Background: a printing head runs along a horizontal beam on a rail and belt. The beam's open side and underside need covering, against fingers and ink. The whole beam rises and falls 128 mm each cycle, so weight counts.

Datum: y from the beam's closed side toward its open side, z from its mid-height.
- The beam is 825 mm long. A 15 mm end plate on each end reaches y = 88, from z = −70 to 70, and may be tapped in its edge.
- The beam's lower lip ends at y = 62, z = −68. Its upper lip also ends at y = 62, with its underside at z = 64.
- Inside, the carriage reaches y = 85 and fixed stops reach y = 87.
- The head's plate leaves the carriage toward the open side, with its underside at z = 36. It must pass freely over the full stroke.
- Outside, screw heads on the head pass at y = 96.
- 360 needed a year.

One L-shaped sheet closes the underside, and the open side up to z = 33. It is 855 mm long, so it spans the beam and both end plates, and it screws to their edges with four M5 button screws.

The upright leg lies on the end plates at y = 88. That clears the stops by 1 mm, and its outer face at 89.5 stays 6.5 mm inside the passing screw heads. It ends at z = 33, which leaves a 3 mm gap under the head's plate.

Above that edge a slot 31 mm high stays open to the upper lip, along all 825 mm of the beam. The head runs through it, so no taller leg can close it, but fingers also pass, and reach the carriage, stops and belt, so this cover alone does not meet the need. The rest is asked of the designer of the machine's guards: an interlocked guard that stands on the machine's frame, clear of the head. The slot rises and falls with the beam, so the guard has to shut off its 825 mm length over a height of 31 + 128 = 159 mm, with no way for a hand over, under or round it. Opening it must stop the head and the lift before a hand can reach the slot. The machine must not run until this guard is fitted and its interlock works.

The lower leg returns to y = 62, where the beam's lip ends. Its inner face is at z = −72, 2 mm below the end plates. That equals the inside bend radius, so the plates' corners do not foul the bend.

The sheet is 1.52 mm 5052-H32, laser-cut and bent once. This alloy takes the tight bend, and the cover weighs about 0.46 kg, a third of the same cover in steel.

The model, in CadQuery:

```python
"""Print cover."""

import cadquery as cq

SHEET = 1.52
BEND_R = 2  # inside radius of every bend
CLEARANCE = {4: 4.5, 5: 5.5, 6: 6.6, 8: 9, 10: 11, 12: 13.5, 16: 17.5}  # ISO 273, medium
BEAM_H = 136
BEAM_D = 62
END_T, END_D, END_LIP = 15, 88, 2
PRINT_BEAM_L = 825
PRINT_COVER_TOP = 33
BOTH = (-1, 1)

low = -BEAM_H / 2 - END_LIP - BEND_R
cover = (
    cq.Workplane("YZ")
    .polyline([
        (END_D, PRINT_COVER_TOP),
        (END_D, low),
        (BEAM_D, low),
        (BEAM_D, low - SHEET),
        (END_D + SHEET, low - SHEET),
        (END_D + SHEET, PRINT_COVER_TOP),
    ])
    .close()
    .extrude(PRINT_BEAM_L / 2 + END_T, both=True)
    .edges(cq.selectors.NearestToPointSelector((0, END_D, low)))
    .fillet(BEND_R)
    .edges("|X and >Y and <Z")
    .fillet(BEND_R + SHEET)
)

cover_screws = [(side * (PRINT_BEAM_L + END_T) / 2, z) for side in BOTH for z in (-50, PRINT_COVER_TOP - 13)]
holes = (
    cq.Workplane("XZ", origin=(0, END_D + SHEET, 0))
    .pushPoints(cover_screws)
    .circle(CLEARANCE[5] / 2)
    .extrude(SHEET)
)

result = cover.cut(holes)
```
